Each large joint of a greenhouse robot's arm is closed by a plastic cap, and dripping water must stay off the electronics behind it. Design the seal between cap and housing.

The housing's rim is flat, 108 mm inside and 124 mm outside. The cap's rim faces it from 108.6 mm outward, and a thin skirt of 122 mm inner diameter surrounds the gap. Three M3 screws pull the cap down onto fixed pillars, so the gap always closes to 1.3 mm, whatever the seal does. The cap is thin and the screws sit well inside the rim, so the seal mustn't push back hard. The cap comes off for every repair. 30 a year.

The gap is fixed at 1.3 mm and the cap is thin, so the seal has to be soft: a ring of soft closed-cell EPDM foam. Open-cell foam would soak up the water and let it through, even squeezed. Solid rubber thick enough to allow for tolerances would bow the cap between its three screws.

The foam is 2 mm thick and is squeezed by 0.7 mm, about a third. That keeps contact all round if the rims are a few tenths out, and the pillars prevent it from being crushed.

The ring is 108.4 mm inside and 121.4 mm outside. It covers 6.5 mm of the rim, stays clear of the housing's opening, and has 0.3 mm a side inside the cap's skirt, which centres it. It is cut flat from sheet by laser, so 30 a year need no die, and a worn one is easily replaced when the cap is off.

The part in build123d (millimetres):

```python
"""Large cap gasket."""

import math
from collections import defaultdict
from dataclasses import dataclass, replace
from build123d import *

BOARD_T = 1.6


@dataclass(frozen=True)
class JointSize:
    """One size of arm joint. z runs from the housing's output face to its cap, x out through its neck."""
    name: str
    od: float; length: float; cap: float  # barrel and cap
    neck_z: float; neck_od: float; neck_face: float; blend: float
    ring: float; ring_od: float  # the bright ring between two housings
    spigot: float; spigot_len: float; cup: float; floor: float  # plug of flanges and links
    radial_m: float; radial_n: int; radial_len: float
    dowel: tuple; dowel_angle: float  # diameter, length and pressed length of the one dowel that clocks a plug
    mouth: float; skirt: float; seal: float  # lip seal
    seat: float; flange_od: float; flange_t: float; flange_pcd: float; bolts: int; bolt_m: float; bolt_len: float  # reducer
    body: float; top: float; depth: float; out_d: float; out_pcd: float
    shaft: float; bore: float; in_d: float; in_pcd: float; in_m: float; in_len: float
    stator: float; stack: float; winding: float; gap_d: float; rotor_bore: float; rim: float  # motor
    bearing: tuple; shoulder: float; web: float; room: float  # rear bearing: bore, outside, width, inner ring
    brake: float; brake_pcd: float; disc: float
    tube: float; tube_wall: float; shaft_bore: float; tail: tuple  # centre tube and its bearing
    column: float; board: float; slot: float; lead: float; phases: tuple  # phases: radius of the outer terminals, their pitch, radius of the middle one
    rated: float; peak: float

    dowel_r = property(lambda s: (s.skirt + s.dowel[0]) / 2 + 0.2)  # its hole just clears the seal's track
    body_end = property(lambda s: s.seat + s.depth)
    input_end = property(lambda s: s.body_end + 6)
    stack_z = property(lambda s: s.body_end + 1.5 + (s.winding - s.stack) / 2)
    web_z = property(lambda s: s.body_end + s.winding + 3.5)
    web_end = property(lambda s: s.web_z + s.web)
    board_z = property(lambda s: s.web_end + STANDOFFS[0])
    board_top = property(lambda s: s.board_z + BOARD_T)
    plate_z = property(lambda s: s.board_top + STANDOFFS[1])
    cap_foot = property(lambda s: s.plate_z + FLEX_T + STANDOFFS[2])
    bearing_z = property(lambda s: s.web_z - 1)
    bearing_seat = property(lambda s: s.bearing[1] + 0.02)  # the outer ring slides in it, against a wave washer
    journal = property(lambda s: s.tail[0] - 0.01)
    tail_r = property(lambda s: s.tail[1] / 2 + 6)
    tail_z = property(lambda s: s.plate_z - s.tail[2] - 1)
    ring_z = property(lambda s: s.tail_z - BOARD_T - ENCODER_GAP - ENCODER_RING[1])
    shim_z = property(lambda s: s.ring_z - ENCODER_SHIM)
    board_hole = property(lambda s: s.tail[0] + ENCODER_RING[0] + 1.5)  # the board lifts off over the encoder's ring
    notch = property(lambda s: (s.board / 2 + 1.5, 1.5 * s.lead + 0.5))  # radius of its centre, and its own
    way_r = property(lambda s: s.room / 2 - s.lead + 0.8)
    winding_room = property(lambda s: s.stator - 2 * s.rim + 1.4)
    brake_seat = property(lambda s: s.bearing[0] - 1)
    brake_flat = property(lambda s: s.brake_seat / 2 - 0.4)
    lead_r = property(lambda s: s.brake / 2 + s.lead - 0.5)
    reach = property(lambda s: s.neck_face + s.ring)


STANDOFFS = (20, 10, 6)
FLEX_T = 1
GASKET_T = 2
ENCODER_RING, ENCODER_GAP = (6, 4), 0.4  # by how much it is wider than its bore, and its height
ENCODER_SHIM = 1
LARGE = JointSize(
    "Large", od=124, length=104, cap=27, neck_z=52, neck_od=116, neck_face=76, blend=4, ring=8, ring_od=117,
    spigot=92, spigot_len=13, cup=78, floor=11, radial_m=4, radial_n=8, radial_len=20, dowel=(6, 16, 7), dowel_angle=45,
    mouth=116, skirt=100, seal=6,
    seat=21, flange_od=115, flange_t=9, flange_pcd=102, bolts=12, bolt_m=4, bolt_len=16,
    body=90, top=90, depth=27.5, out_d=76, out_pcd=57, shaft=35, bore=29, in_d=42, in_pcd=35.5, in_m=3, in_len=16,
    stator=85, stack=13, winding=24, gap_d=63, rotor_bore=51, rim=2.2, bearing=(25, 37, 7, 28.8), shoulder=28, web=9, room=108,
    brake=68, brake_pcd=60, disc=48, tube=18, tube_wall=1.5, shaft_bore=19.5, tail=(17, 26, 5, 19.9),
    column=47, board=104, slot=22, lead=4, phases=(39.5, 16, 35), rated=67, peak=157)
ON = (Align.CENTER, Align.CENTER, Align.MIN)
PITCH = {2: 0.4, 2.5: 0.45, 3: 0.5, 4: 0.7, 5: 0.8, 6: 1, 8: 1.25, 16: 1.5, 22: 1.5}


def outline(points):
    """A closed outline as lines (a, b) and arcs (a, middle, b). A third number rounds that corner, or chamfers it if negative."""
    corners = []
    for before, here, after in zip(points[-1:] + points[:-1], points, points[1:] + points[:1]):
        p, size = Vector(*here[:2]), here[2] if len(here) > 2 else 0
        u, v = (Vector(*before[:2]) - p).normalized(), (Vector(*after[:2]) - p).normalized()
        half = math.radians(u.get_angle(v)) / 2
        if size > 0:
            back = size / math.tan(half)
            corners.append((p + u * back, p + (u + v).normalized() * (size / math.sin(half) - size), p + v * back))
        else:
            corners.append((p - u * size, p - v * size) if size else (p,))
    runs = []
    for corner, following in zip(corners, corners[1:] + corners[:1]):
        runs += [corner] * (len(corner) > 1) + [(corner[-1], following[0])] * ((corner[-1] - following[0]).length > 1e-6)
    return runs


def sketch(points, plane=Plane.XY):
    with BuildSketch(plane) as drawn:
        with BuildLine():
            for run in outline(points):
                Line(*run) if len(run) == 2 else ThreePointArc(*run)
        make_face()
    return drawn.sketch


def turned(profile):
    """The half section (radius, z) of a round piece."""
    return sketch(profile, Plane.XZ)


def annulus(bore, outside, z0, z1):
    return turned([(bore / 2, z0), (outside / 2, z0), (outside / 2, z1), (bore / 2, z1)])


def facing(at, way, x_dir=None):
    return Plane(origin=at, x_dir=x_dir, z_dir=way).location


def cut_holes(holes):
    kinds = defaultdict(list)
    for h in holes:
        kinds[replace(h, at=(), along=())].append(facing(h.at, h.along))
    for h, places in kinds.items():
        with Locations(*places):
            Cylinder(h.d / 2, h.thread or h.depth, align=ON, mode=Mode.SUBTRACT)
            if h.thread and not h.through:
                Cylinder((h.d - PITCH[h.d]) / 2, h.depth, align=ON, mode=Mode.SUBTRACT)
            if h.sink:
                Cone(h.sink / 2, 1, h.sink / 2 - 1, align=ON, mode=Mode.SUBTRACT)
            if h.spot:
                Cylinder(h.spot[0] / 2, h.spot[1], align=ON, mode=Mode.SUBTRACT)


j = LARGE
bore = j.room + 0.4
outside = j.od - 2.6
z0 = 0
z1 = GASKET_T
holes = ()

with BuildPart() as ring:
    revolve(annulus(bore, outside, z0, z1), Axis.Z)
    cut_holes(holes)

result = ring.part
```
